Patients lean on two forearm pads while a machine walks them. This piece joins one pad to its two posts.

Take the centre of its underside as zero, with y forward and x outward. The posts are 25 mm square tubes that end at that level, at x −9, and y −118 and 34. On top lies a plywood board, 332 × 104 mm, with M6 nuts at x ±24, y ±139. A 22 mm tube for the hand grip stands on the tray at y −6 and passes up through the pad.

Reckon with 500 N anywhere on the pad, including its front end at y 166. Hands and sleeves brush along the underside, so nothing may reach past the board or catch. Machines a year: 200, with two of these on each.

A load at the pad's front end acts 120 mm past the front post: 60 N m. A flat 3 mm strip, 80 mm wide, would reach 500 MPa. I fold a lip down each side, so it works as a channel, and the stress at the post drops to 60,000 / 990 = 61 MPa in mild steel.

The lips are 22 mm deep from y −120 to 60, between the posts and past the front one. They taper to 10 mm at the ends, where there is less to carry and a hand may pass.

The tray is 298 × 80 mm, so the board overhangs it by 12 mm at each side and 17 mm at each end, and no steel edge faces the patient. Four 6.6 mm holes take the pad's screws from below. The top stays flat for posts and grip tube to be welded on. It is laser-cut, folded twice, and tumbled to dull the edges.

CAD program (build123d, mm):

```python
"""Rest tray."""

from math import cos, radians, sin
from build123d import *

CLEAR = {3: 3.4, 4: 4.5, 5: 5.5, 6: 6.6, 8: 9, 10: 11, 12: 13.5}


def polar(radius, angle, about=(0, 0)):
    return (about[0] + radius * cos(radians(angle)), about[1] + radius * sin(radians(angle)))


TRAY_T = 3
TRAY_W = 80
TRAY_L = 298
TRAY_LIP, LIP_END, LIP_DEEP = 22, 10, (-120, 60)  # the lips are deepest between the posts
PAD_SCREWS = [(x, y) for x in (-24, 24) for y in (-139, 139)]


def outline(points, radius):
    """A polygon with rounded corners; radius is one for all, or one for each corner."""
    radii = radius if isinstance(radius, (list, tuple)) else [radius] * len(points)
    with BuildSketch() as shape:
        with BuildLine():
            Polyline(*points, close=True)
        make_face()
        for point, r in zip(points, radii):
            if r:
                fillet(shape.vertices().sort_by_distance((*point, 0))[0], r)
    return shape.sketch if shape.face().normal_at().Z > 0 else Sketch([-shape.face()])


def band(start, heading, moves, thick):
    """The edge of a folded or rolled strip; positive angles turn left."""
    at, sides = start, ([], [])
    for move in moves:
        if isinstance(move, tuple):
            angle, radius = move
            hand = 1 if angle > 0 else -1
            centre = polar(radius, heading + 90 * hand, at)
            for edges, off in zip(sides, (thick / 2, -thick / 2)):
                edges.append(Edge.make_three_point_arc(*(polar(radius - hand * off, heading - 90 * hand + angle * f, centre) for f in (0, 0.5, 1))))
            heading += angle
            at = polar(radius, heading - 90 * hand, centre)
        else:
            end = polar(move, heading, at)
            for edges, off in zip(sides, (thick / 2, -thick / 2)):
                edges.append(Edge.make_line(polar(off, heading + 90, at), polar(off, heading + 90, end)))
            at = end
    ends = [Edge.make_line(sides[0][k] @ t, sides[1][k] @ t) for k, t in ((0, 0), (-1, 1))]
    face = Face(Wire([*sides[0], *sides[1], *ends]))
    return face if face.normal_at().Z > 0 else -face


def holes(plane, points, d, length=200):
    """Holes square to a plane that reach half their length to each side of it."""
    with Locations(*[plane * Pos(*p) for p in points]):
        Cylinder(d / 2, length, mode=Mode.SUBTRACT)


def across(shape, thick, mode=Mode.ADD):
    """A plate that stands across x, centred on it, from its outline in y and z."""
    extrude(Plane.YZ * shape, thick / 2, both=True, mode=mode)


half, r, (rear, front) = TRAY_L / 2, 1.5 * TRAY_T, LIP_DEEP
side = [(-half, TRAY_T), (-half, -LIP_END), (rear, -TRAY_LIP), (front, -TRAY_LIP), (half, -LIP_END), (half, TRAY_T)]
with BuildPart() as tray:
    channel = band(((TRAY_W - TRAY_T) / 2, -TRAY_LIP), 90, [TRAY_LIP - TRAY_T, (90, r), TRAY_W - 4 * TRAY_T, (90, r), TRAY_LIP - TRAY_T], TRAY_T)
    extrude(Plane.XZ * channel, half, both=True)
    across(outline(side, [0, 4, 30, 30, 4, 0]), 2 * TRAY_W, Mode.INTERSECT)
    holes(Plane.XY, PAD_SCREWS, CLEAR[6], 10)

result = tray.part
```
